Two identical upright ribs, 20 mm apart, cross a drone's body and carry radios and antennas at its sides. Positions in mm, (x left,z up), from the middle of the bottom plate's top face.

- The bottom plate, 2 mm thick, has slots 12.3 x 2.3 at x ±50. The top plate lies at z 28 out to x ±64.
- M3 holes: body blocks (±50,14); rod antenna (-190,29), (-190,6); data radio (-156,29), (-175,29), its cover (-138,29), (-175,6); modem (-125,6), (-157,6); panel antenna (125,6), (175,6), (125,-21), (175,-21); spacers between the ribs (138,29), (175,29), (190,29).
- The panel unit weighs 0.3 kg at x 150, with its centre of mass 50 ahead of the front rib: 50 N in a hard landing, on the pair of ribs.
- Cables pass lengthwise along the floor, through a space 70 wide and 16 high.
- Propeller tips sweep at z 51 beyond x ±143.
- Outdoors. 8,000 a year.

A flat rib with many holes is a routing job. I cut it from 2 mm phenolic laminate, which does not conduct beside the antennas and needs no tool.

One beam runs the full 400 mm, so the loads on both sides meet in the same piece. Tabs at x ±50 stand in the bottom plate, with relieved corners so that their shoulders seat. 

Outside the body the rib rises to z 38, which keeps it 13 mm under the propeller tips. Small fins stand higher at x ±100 to 109, outside the propellers' sweep. On the left a lobe reaches down to z -27 for the panel's lower bolts. Spreading those bolts over 27 mm resists the panel's tipping.

An arch, 76 x 18 mm, lets the cables through and leaves 10 mm of rib above it. This is the weakest section: 50 N × 100 mm, shared evenly by two ribs, gives up to 75 MPa, to be tested. By themselves, the ribs do not share it evenly: the panel's weight, 50 mm ahead, twists the pair, and the front rib takes up to 50 N × 73 / 22 = 166 N. That is up to 500 MPa in its arch, and the laminate breaks at about 100. So I glue a glass-fibre square tube, 20 x 20 x 2 mm, between them from x 54 to 119 at z 4 to 24, with any leads there laid over it. It takes the twist, 50 N × 62 mm, at up to 2.6 MPa of shear in its walls, and passes it on where the ribs' edges bear on the two plates, at 3100 / 22 = 141 N a rib. The tube's glued sides are sanded until it is 19.7 mm wide, which leaves room for the glue. It adds about 18 g, and the two ribs can then only be replaced as a pair. The tube is a piece of its own; the model below is one rib. Slots and a window save weight.

The model, in build123d:

```python
"""Cross rib. Carries the side modules; its tabs stand in the bottom plate. Drawn upright, y as the height above the ground."""

from build123d import *

ARM_Z = 233  # the arms' axis above the ground
M3_CLEAR = 3.2
PLATE_T, GAP = 2, 28
FLOOR_Z, ROOF_Z = ARM_Z - GAP / 2, ARM_Z + GAP / 2  # the plates' inner faces
RIB_X = 200
RIB_TOP = 257
FIN = [(72, ROOF_Z), (100, 273), (109, 273), (109, RIB_TOP)]
TAB_X = 50
TAB_W = 12
TAB_LEAD = 0.8
ARCH, ARCH_R = (76, 18), 4  # the cables' way under the ribs
LOBE_X, LOBE_Z = (119, 181), 192  # the ribs reach down behind the panel's neck
HIGH_Z, LOW_Z, LOBE_HOLE_Z = 248, 225, 198  # the ribs' rows of holes
HANGER_X, COVER_SCREWS, RADIO_SCREWS_X, POD_SCREWS_X = 190, [(138, HIGH_Z), (175, LOW_Z)], (156, 175), (125, 157)
CARRIER_BOLTS = [(x, z) for z in (LOW_Z, LOBE_HOLE_Z) for x in (POD_SCREWS_X[0], COVER_SCREWS[1][0])]
RIB_HOLES = [(TAB_X, ARM_Z), (HANGER_X, HIGH_Z), (HANGER_X, LOW_Z), *COVER_SCREWS, *[(x, HIGH_Z) for x in RADIO_SCREWS_X], *[(x, LOW_Z) for x in POD_SCREWS_X]]  # none from x 54 to 119, where a tube is glued between the ribs


def oblong(w, h, r, at=(0, 0)):
    with BuildSketch() as outline:
        with Locations(at):
            RectangleRounded(w, h, r)
    return outline.sketch


def mirrored(points):
    return [(sx * x, y) for x, y in points for sx in (-1, 1)]


def tab(x, z, way):
    """The corners of a tab that stands in a plate, with a lead-in."""
    half = [(TAB_W / 2, 0), (TAB_W / 2, PLATE_T - TAB_LEAD), (TAB_W / 2 - TAB_LEAD, PLATE_T)]
    return [(x + side * along, z + way * up) for side in (-1, 1) for along, up in half[::-side]]


def reliefs(tabs, levels=(FLOOR_Z, ROOF_Z)):
    """Beside each tab, so that its shoulders seat."""
    with BuildSketch() as rounds:
        with Locations(*[(x + side * (TAB_W / 2 + 1), z) for x in tabs for side in (-1, 1) for z in levels]):
            Circle(1)
    return rounds.sketch


root, end = tab(TAB_X, FLOOR_Z, -1), [(RIB_X, FLOOR_Z), (RIB_X, RIB_TOP), *FIN[::-1]]
lobe = [(LOBE_X[0], FLOOR_Z), (LOBE_X[0], LOBE_Z), (LOBE_X[1], LOBE_Z), (LOBE_X[1], FLOOR_Z)]
with BuildPart() as rib:
    with BuildSketch() as outline:
        Polygon(*root, *lobe, *end, *[(-x, z) for x, z in (root + end)[::-1]], align=None)
        fillet(outline.vertices().filter_by(lambda v: abs(v.X) > FIN[0][0] - 1), 2)
        add(reliefs((-TAB_X, TAB_X), [FLOOR_Z]), mode=Mode.SUBTRACT)
        with Locations(*mirrored(RIB_HOLES), *CARRIER_BOLTS[2:]):
            Circle(M3_CLEAR / 2, mode=Mode.SUBTRACT)
        add(oblong(ARCH[0], 2 * ARCH[1], ARCH_R, (0, FLOOR_Z)), mode=Mode.SUBTRACT)
        add(oblong(34, 16, 4, (sum(LOBE_X) / 2, LOBE_Z + 15)), mode=Mode.SUBTRACT)  # lightening
        with Locations(*mirrored([(152, 237)])):
            SlotOverall(58, 6, mode=Mode.SUBTRACT)
    extrude(amount=PLATE_T)

result = rib.part
```
